A jewelry box has a wall at each end of its body, and each anchors a ribbon that stops the opening lid. That makes 6,000 walls a year.

Measure from the middle of the outer face at the ledge below it, x along, y into the box, z up. The adjoining walls' outer faces meet this one at x = ±55.3, with 135 degrees between them on the inside. The base's raised floor, 5 mm high, has its side at y = 12.3. The rim above seats at z = 53, and its lip hangs outside at y = −0.3. A 110 x 50 mm mirror is bonded to the outer face, so nothing may break through there.

The ribbon is held from inside by a 3 x 12 mm wood screw at x = 0, z = 44, with 4 mm of washer, ribbon and lining under the top of its head. When someone pushes the open lid back, the ribbon pulls with 55 N along the wall, up and to the rear at about 45 degrees. The room is dry.

Of the 12 mm screw, 8 mm is left to enter the wall, and it must stop short of the mirror. That settles the thickness: 12 mm MDF takes a pilot 8.5 mm deep and still has 3.5 mm of board behind it. It also fits in front of the raised floor with 0.3 mm to spare.

The pilot is 2.1 mm, 0.7 of the screw's diameter, and is drilled in a jig from the inner face at mid-length, 44 mm up. The ribbon pulls along the wall, so the screw works in shear: 55 N over 3 x 8 mm is an average of 2.3 MPa on the board. The joint still wants a pull test, because the ribbon sits off the surface and also bends the screw.

The rest is a plain strip, ripped to 53 mm and mitred at 22.5 degrees to 110.7 mm over its outer face. One section along its whole length suits a saw working against stops.

CAD program (OpenSCAD, mm):

```openscad
// End wall.

$fn = 96;

WIDTH = 192;
CORNER = 39;                // cut off each corner at 45 degrees
MITRE = 22.5;
BAND = 10;                  // height of the three gold bands
PARTING_Z = 72;             // top of the rim
WALL = 12;
WALL_INSET = 4;             // the bands stand just proud of the glass
HOUSING = 2;                // the walls stand this deep in rim, lid frame and lid panel
FELT = 1;
STAY_Z = 55;
STAY_PILOT_D = 2.1;
STAY_PILOT = 8.5;
END_FACE = WIDTH - 2 * CORNER;
WALL_Z = FELT + BAND;
RIM_Z = PARTING_Z - BAND;
WALL_HEIGHT = RIM_Z + HOUSING - WALL_Z;
eps = 0.01;

function face_length(face, inset) = face - 2 * inset * tan(MITRE);

// A strip with both ends mitred; its outer face is y = 0.
module wall(face, height) {
    outer = face_length(face, WALL_INSET) / 2;
    inner = face_length(face, WALL_INSET + WALL) / 2;
    linear_extrude(height)
        polygon([[-outer, 0], [outer, 0], [inner, WALL], [-inner, WALL]]);
}

stay_z = STAY_Z - WALL_Z;

// pilot for the stay's screw
module pilot() {
    translate([0, WALL + eps, stay_z])
        rotate([90, 0, 0])
            cylinder(d = STAY_PILOT_D, h = STAY_PILOT + eps);
}

difference() {
    wall(END_FACE, WALL_HEIGHT);
    pilot();
}
```
